This plate holds the upper nut of a robot's lifting shaft. Origin: shaft axis, at the tops of three cast posts; +x points rearward.

- Posts: M4 threads at (-38, 0) and (38, ±38). Round the rear two, 6 mm hollow dowels stand 4 mm up.
- Nut: a 41.96 mm body reaches 8 mm down into you, and its turning part, 35 mm across, passes on below; its flange bears at z = 10, with six M3 screws on a 48 mm circle, the first at 0°.
- A sheet stay lies on top, with M4 screws at (49, ±8).
- An M4 screw in your rear edge, at y = -17, z = 4, pushes a motor plate rearward.
- A 4 mm hexagon key must pass straight down at (37.4, 0).

Keep within x = -42.5 to 60 and y = ±46, and clear of 11 mm posts at (23, ±39). Loads: 390 N along the shaft, 330 N sideways. The nut must line up with another one below. 4,000 a year.

Alignment decides this part. It is milled from 6061 flat bar, 10 mm thick to put the flange at its height, with the nut's bore and the vertical holes in one set-up so that they agree.

The bore is 42 mm over the full thickness. Two 6.02 mm seats, 4.5 mm deep, drop over the hollow dowels and locate the plate; the M4 screws pass through them in 4.5 mm holes and only clamp.

Strength is ample. The front post takes half of the 390 N. The weakest section runs across the middle of the bore, 38 mm from that post, where two strips of 9 × 10 mm are left. There 195 N × 38 mm on a section modulus of 300 mm³ makes at most 25 MPa, and 6061-T6 yields at about 240 MPa.

The outline is 99 × 87 mm. It narrows to the front post, and steps in to y = ±30 ahead of the rear ears, which clears the posts at (23, ±39). An 8 mm hole passes the key. The rear edge, at x = 57, has a 14 mm deep M4 thread for the tensioning screw.

The model, in FreeCAD:

```python
"""Nut plate."""

import math
import FreeCAD as App
import Part
from FreeCAD import Vector

FOREARM = 175
SEAM_Z = 274
NUT_BODY_D = 42
NUT_PCD = 48
SCREW_NUT = dict(flange=284)
BELT_PITCH = 3
SPLINE_BELT = dict(small=20, large=64, teeth=86, angle=0)
CARRIER_PCD = 50
NUT_PLATE_POSTS, NUT_PLATE_REAR, NUT_PLATE_R = [(-213, 0), (-137, 38), (-137, -38)], -118, 3.5
REAM_STOCK, REAM_RUNOUT = 0.2, 0.6  # a reamer takes this from the drilled hole, and stops this short of its floor
RING_DOWEL = 6
RING_DOWEL_L = 8
SLIP = 0.02
JACK_Y, JACK_Z, KEY_HOLE = -17, 278, 8  # the last lets a key through the nut plate to the eccentric
STAY_SCREWS = [(-126, -8), (-126, 8)]
THREAD = dict(tensioner=14)
PITCH = {3: 0.5, 4: 0.7, 5: 0.8, 6: 1, 8: 1.25}
CLEARANCE = {3: 3.4, 4: 4.5, 5: 5.5, 6: 6.6}
LEAD_IN = 0.4
FLIP = App.Rotation(Vector(1, 0, 0), 180)


def polar(r, angle, centre=(0, 0)):
    return centre[0] + r * math.cos(math.radians(angle)), centre[1] + r * math.sin(math.radians(angle))


def circle_of(pcd, count, start=0, centre=(0, 0)):
    return [polar(pcd / 2, start + 360 * k / count, centre) for k in range(count)]


def above(points, z):
    return [App.Placement(Vector(x, y, z), App.Rotation()) for x, y in points]


def below(points, z):
    return [App.Placement(Vector(x, y, z), FLIP) for x, y in points]


def about(points, centre):
    return [(x - centre[0], y - centre[1]) for x, y in points]


def slope(angle):
    return math.tan(math.radians(angle))


def pitch_r(teeth):
    return teeth * BELT_PITCH / (2 * math.pi)


def span(belt):
    """The centre distance at which a belt is taut."""
    step = pitch_r(belt["large"]) - pitch_r(belt["small"])
    centres = strand = BELT_PITCH * (belt["teeth"] - (belt["large"] + belt["small"]) / 2) / 2
    for _ in range(8):
        lean = math.asin(step / centres)
        centres = (strand - lean * step) / math.cos(lean)
    return centres


NOSE = (-FOREARM, 0)
IDLER = polar(span(SPLINE_BELT), SPLINE_BELT["angle"], NOSE)
CARRIER_POSTS = [polar(CARRIER_PCD / 2, a, IDLER) for a in (180, 90, -90)]  # the eccentric's, then the two screws'
NUT_HOLES = circle_of(NUT_PCD, 6, 0)


def facing_rear(x, y, z):
    """A place on an upright face that looks along +x: its own x runs along y, its own y up."""
    turn = App.Rotation(Vector(0, 1, 0), Vector(0, 0, 1), Vector(1, 0, 0), "ZXY")
    return App.Placement(Vector(x, y, z), turn)


def cut_at(body, places, tool):
    return body.cut([tool.transformed(place.toMatrix()) for place in places])


def drilled(body, places, d, depth):
    return cut_at(body, places, Part.makeCylinder(d / 2, depth, Vector(0, 0, -depth)))


def pilot_depth(m, depth):
    """The tap drill runs this deep at its full diameter."""
    return round(depth + 1.6 * PITCH[m], 1)


def tapped(body, places, m, depth):
    """Blind threads, with the tap drill's run-out and point."""
    r, end = (m - PITCH[m]) / 2, pilot_depth(m, depth)
    point = r * slope(20)
    body = drilled(body, places, m, depth)
    body = drilled(body, places, 2 * r, end)
    return cut_at(body, places, Part.makeCone(0, r, point, Vector(0, 0, -end - point)))


def seat(body, places, d, depth):
    """A bored seat with its lead-in."""
    body = drilled(body, places, d, depth)
    return cut_at(body, places, Part.makeCone(d / 2, d / 2 + LEAD_IN, LEAD_IN, Vector(0, 0, -LEAD_IN)))


def rounded_prism(points, r, height):
    outline = Part.makePolygon([Vector(x, y, 0) for x, y in points + points[:1]])
    prism = Part.Face(outline).extrude(Vector(0, 0, height))
    return prism.makeFillet(r, [e for e in prism.Edges if e.BoundBox.ZLength > height / 2])


NUT_PLATE_T = SCREW_NUT["flange"] - SEAM_Z


def nut_plate_outline():
    (front, _), (x, y), _ = about(NUT_PLATE_POSTS, NOSE)
    side = [(front - 4, 4), (-17, 26), (0, 30), (x - 7, 30), (x - 7, y + 5.5), (x + 7, y + 5.5), (NUT_PLATE_REAR + FOREARM, 27)]
    return side + [(x, -y) for x, y in side[::-1]]


plate = rounded_prism(nut_plate_outline(), NUT_PLATE_R, NUT_PLATE_T)
plate = seat(plate, above([(0, 0)], NUT_PLATE_T), NUT_BODY_D, NUT_PLATE_T)
plate = drilled(plate, above(NUT_HOLES, NUT_PLATE_T), 3, NUT_PLATE_T)
plate = drilled(plate, above(about(NUT_PLATE_POSTS, NOSE), NUT_PLATE_T), CLEARANCE[4], NUT_PLATE_T)
dowels = below(about(NUT_PLATE_POSTS[1:], NOSE), 0)
plate = drilled(plate, dowels, RING_DOWEL - REAM_STOCK, RING_DOWEL_L / 2 + 0.5 + REAM_RUNOUT)
plate = seat(plate, dowels, RING_DOWEL + SLIP, RING_DOWEL_L / 2 + 0.5)
plate = drilled(plate, above(about(STAY_SCREWS, NOSE), NUT_PLATE_T), 4, NUT_PLATE_T)
plate = drilled(plate, above(about(CARRIER_POSTS[:1], NOSE), NUT_PLATE_T), KEY_HOLE, NUT_PLATE_T)
plate = tapped(plate, [facing_rear(NUT_PLATE_REAR + FOREARM, JACK_Y, JACK_Z - SEAM_Z)], 4, THREAD["tensioner"])

result = plate
Part.show(result)
```
